On a hand bar bender, a 0.55 kg stop block slips over an upright 15.6 mm pin, and this loose part holds the block up from the next hole, 22.2 mm away. The hole is 16 mm wide through a fixed leg 10 mm thick, whose top face is the datum; a lever leg 10 mm thick sweeps over that face and must pass under the block, whose nearest side may be only 15 mm from the pin's axis. When not needed, the part is parked in a similar hole higher up, beside a pin head of 20 mm diameter at the same 22.2 mm spacing, and must not stick out below the leg. One per machine makes 3,000 a year.

The load is only the block's weight, so the sizes come from reach and clearance. A headed pin does the job, turned from C45 bar in one chucking and blackened.

The head is 12 mm high, which lifts the block 2 mm clear of the lever's leg. Its diameter is 24 mm, nearly the most that fits: beside a 20 mm pin head it leaves 22.2 − 12 − 10 = 0.2 mm with both pins centred. Inside its chamfer, the top then reaches to 11 mm from the block's pin, so even the 15 mm side of the block rests on it by more than 3 mm.

The shank is 15.6 mm, a loose drop-in fit. It is 9.5 mm long, so it ends 0.5 mm inside the leg and nothing below can catch it. A 1 mm chamfer on the tip and 0.8 mm on the head make it easy to handle.

The part in build123d (millimetres):

```python
"""Support pin."""

from build123d import *

PIN_HOLE = 16
PIN_PLAY = 0.4  # 0.24 is left in the coated holes, so that they drop in by hand
PIN_D = PIN_HOLE - PIN_PLAY
SUPPORT_HEAD_D, SUPPORT_HEAD_H = 24, 12
SUPPORT_L = 9.5
PIN_EDGE, PIN_LEAD, PIN_ROOT = 0.8, 1, 0.4
UP = (Align.CENTER, Align.CENTER, Align.MIN)
DOWN = (Align.CENTER, Align.CENTER, Align.MAX)
d = PIN_D
length = SUPPORT_L
head_d = SUPPORT_HEAD_D
head_h = SUPPORT_HEAD_H

with BuildPart() as pin:
    Cylinder(head_d / 2, head_h, align=UP)
    Cylinder(d / 2, length, align=DOWN)
    tip, shoulder, top = pin.edges().filter_by(GeomType.CIRCLE).group_by(Axis.Z)
    chamfer(top, PIN_EDGE)
    chamfer(tip, PIN_LEAD)
    fillet(shoulder.sort_by(SortBy.RADIUS)[0], PIN_ROOT)

result = pin.part
```
